Three swinging arms carry a robot's whole weight, and each turns on a 20 mm pin. This part holds the pin above the base plate. Take the pin's axis as datum.

The base plate's top lies 39.5 below it. The plate is 9.5 thick and open to screws from underneath. On the pin turns a sleeve 35 in diameter and 47 long over its bushes. The arm is 15.9 thick and runs out both ways, square to the pin. On two arms the underside lies 27.5 below the axis, and stops reach down to the base plate from 34 out. On the third it lies 29 below, is 56 wide and must land on this part after 3 degrees of swing.

The worst pin load is 4 kN down and 0.5 kN along the robot. The three axes must keep their places when a seat is changed. 900 a year.

A fork carries the pin at both ends, so the pin doesn't bend as a cantilever. I mill it from one S355 block, 60 x 80 and 56.5 high, because a welded fork would pull out of line and need machining anyway.

The slot is 48 wide, 1 mm more than the sleeve with its bushes. Its floor is 9 thick, which puts the face 30.5 below the axis, where the one arm has to land. The cheeks are 16 thick: 4 kN on two cheeks and a 20 mm pin is only 6 MPa. The thickness is there for the four M8 threads that come up into the cheeks from below, 18 deep, with 4 mm of metal beside them.

Two 10 mm dowel holes, one under each cheek, fix the place. They are reamed in a jig that locates on the pin's bore, so any seat fits any position. The top corners are rounded to 12.

The model, in build123d:

```python
"""Pivot seat."""

import functools
from collections import namedtuple
from build123d import *

PLATE = 9.53
CLEARANCE = 25
BED = CLEARANCE + PLATE
PIVOT_Z = 74
SEAT_L = 60
SEAT_W = 80
SEAT_CHEEK = 16
SEAT_FLOOR = 9
SEAT_CROWN = 17
FORK_CORNER = 12
PIVOT = 20
DOWEL_D = 10
Y = Vector(0, 1, 0)
Z = Vector(0, 0, 1)
SIDES = (-1, 1)  # left and right, or front and rear
UP = (Align.CENTER, Align.CENTER, Align.MIN)
DOWN = (Align.CENTER, Align.CENTER, Align.MAX)


def grid(dx, dy, x=0, y=0):
    return [(x + i * dx, y + k * dy) for i in (SIDES if dx else [0]) for k in (SIDES if dy else [0])]


def facing(at, way):
    """A place whose z axis points that way."""
    return Plane(Vector(at), z_dir=Vector(way)).location


Drill = namedtuple("Drill", "at way d depth tap tap_depth ream sink", defaults=(0, 0, 0, 0))
PITCH = {3: 0.5, 4: 0.7, 5: 0.8, 6: 1, 8: 1.25, 10: 1.5, 12: 1}  # coarse threads, but for M12 the fine M12x1


def tapped(points, z, d, depth, way=Z):
    return [Drill(Vector(*p, z), way, round(d - PITCH[d] + 0.001, 1), depth + 3 * PITCH[d], d, depth) for p in points]


def reamed(points, z, d, depth, way=Z):
    return [Drill(Vector(*p, z), way, round(d) - (0.5 if d > 13 else 0.2), depth, ream=d, sink=round(d) + 1) for p in points]


@functools.cache
def hole_shape(d, depth, tap, tap_depth, ream, sink):
    mouth, length = (tap, tap_depth) if tap else (ream or d, depth)
    top = [(sink / 2, 0), (mouth / 2, (mouth - sink) / 2)] if sink else [(mouth / 2, 0)]
    step = [(mouth / 2, -length), (d / 2, -length)] if mouth > d else []
    return turned([(0, 0), *top, *step, (d / 2, -depth), (0, -depth - 0.3 * d)])


def drill(holes):
    """Cuts drilled, tapped, reamed and countersunk holes in the part that is being built."""
    add([facing(h.at, h.way) * hole_shape(*h[2:]) for h in holes], mode=Mode.SUBTRACT)


def turned(profile):
    """A solid of revolution about z, from points (radius, z)."""
    return Solid.revolve(Face(Wire.make_polygon([(r, 0, z) for r, z in profile])), 360, Axis.Z)


SEAT_SCREWS, SEAT_DOWELS = (grid(x, (SEAT_W - SEAT_CHEEK) / 2) for x in (18, 0))
SEAT_FOOT = BED - PIVOT_Z
SEAT_BORE = [Drill(Y * SEAT_W / 2, Y, PIVOT - 0.5, SEAT_W + 3, ream=PIVOT, sink=PIVOT + 1)]
SEAT_HOLES, SEAT_DOWEL_HOLES = tapped(SEAT_SCREWS, SEAT_FOOT, 8, 18, -Z), reamed(SEAT_DOWELS, SEAT_FOOT, DOWEL_D, 13, -Z)


def seat_outline():
    with BuildSketch() as shape:
        with Locations((0, (SEAT_FOOT + SEAT_CROWN) / 2)):
            Rectangle(SEAT_L, SEAT_CROWN - SEAT_FOOT)
        fillet(shape.vertices().group_by(Axis.Y)[-1], FORK_CORNER)
    return shape.sketch


outline = seat_outline()
width = SEAT_W
gap = SEAT_W - 2 * SEAT_CHEEK
floor = SEAT_FOOT + SEAT_FLOOR
way = 1
holes = SEAT_BORE + SEAT_HOLES + SEAT_DOWEL_HOLES

with BuildPart() as block:
    extrude(Plane.XZ * outline, width / 2, both=True)
    with Locations((0, 0, floor)):
        Box(200, gap, 100, align=UP if way > 0 else DOWN, mode=Mode.SUBTRACT)
    drill(holes)

result = block.part
```
